- The upper anchor of a telescopic stay that props up a scrubber's tilted dirty-water tank.
- Datum: midway between two M6 threads in a flat plastic ceiling under the tank. The threads are 32 mm apart, fore and aft.
- The stay's eye is 10 mm wide with an 8 mm bore. Its centre lies 24 mm below the ceiling, and its inner face 26 mm to the right of the threads. It must turn freely there on a shoulder screw with an M6 thread.
- Load: up to 944 N along the stay, with 25 litres left in the tank.
- Wet, beside the suction motor; no upkeep.
- Yearly need: 4,000.

A plain angle reaches from the ceiling to the eye. It is laser-cut and bent from 2.28 mm mild steel, then plated with a nut welded behind the eye's hole.

The flange is 52 mm long and has two 6.6 mm holes, 32 mm apart, for the ceiling's threads. The leg stands 26 mm out, flat against the eye, with a 6.3 mm hole for the screw's thread 24 mm down. It ends at 35 mm and narrows to 24 mm at its tip.

The eye's centre is 6.3 mm outside the leg's middle, so the stay bends the leg. Just above the nut it is about 45 mm wide: 944 x 6.3 / (45 x 2.28² / 6) = 153 MPa, plus 9 MPa of direct stress. The flange bears more. Where it leaves the bend it is 52 mm wide, and the eye's centre is 9.8 mm further out: 944 x 9.8 / (52 x 2.28² / 6) = 205 MPa. Mild steel yields at 235 MPa, a margin of only 1.15. That is why the leg is widest towards the bend, but it is too little for a prop that holds a tank over people's hands.

Before the bracket is made, its sheet must become 3.04 mm thick, with the faces against ceiling and eye left where they are. The bend grows with it and the lever becomes 11.3 mm: 944 x 11.3 / (52 x 3.04² / 6) = 133 MPa, a margin of about 1.76.

CAD program (CadQuery, mm):

```python
"""Stay bracket. Under the recovery tank, for the upper eye of the stay.

Drawn where it sits under the tank: the brief's datum is at (-108, 294, 0), with +x to the left, +y astern and +z up into the ceiling.
"""

import cadquery as cq

SIDES = (1, -1)
SPINE_T = 2.28
TRAY_HALF = 134
STAY_EYE = (294, -24)  # y and z of the eye's centre; z = 0 is the ceiling
STAY_BOLTS = [(-108, STAY_EYE[0] + s * 16) for s in SIDES]

y, z = STAY_EYE

# The sheet, bent with an inside radius of one thickness
bracket = (
    cq.Workplane("XZ", origin=(0, y + 26, 0))
    .moveTo(-TRAY_HALF, -40)
    .lineTo(-TRAY_HALF, -2 * SPINE_T)
    .tangentArcPoint((-TRAY_HALF + 2 * SPINE_T, 0), relative=False)
    .lineTo(STAY_BOLTS[0][0] + 11, 0)
    .lineTo(STAY_BOLTS[0][0] + 11, -SPINE_T)
    .lineTo(-TRAY_HALF + 2 * SPINE_T, -SPINE_T)
    .tangentArcPoint((-TRAY_HALF + SPINE_T, -2 * SPINE_T), relative=False)
    .lineTo(-TRAY_HALF + SPINE_T, -40)
    .close()
    .extrude(52)
)

# The outline seen along x, tapering to the eye
outline = (
    cq.Workplane("YZ", origin=(-140, 0, 0))
    .polyline([(y - 26, 1), (y - 26, -12), (y - 12, -35), (y + 12, -35), (y + 26, -12), (y + 26, 1)])
    .close()
    .extrude(50)
    .edges("|X").edges(">>Z[1]").fillet(8)
    .edges("|X").edges("<Z").fillet(9)
)
bracket = bracket.intersect(outline)

# Holes for the eye and the ceiling bolts
eye = cq.Workplane("YZ", origin=(-140, y, z)).circle(6.3 / 2).extrude(20)
bolts = cq.Workplane("XY", origin=(0, 0, 1)).pushPoints(STAY_BOLTS).circle(6.6 / 2).extrude(-5)

result = bracket.cut(eye).cut(bolts)
```
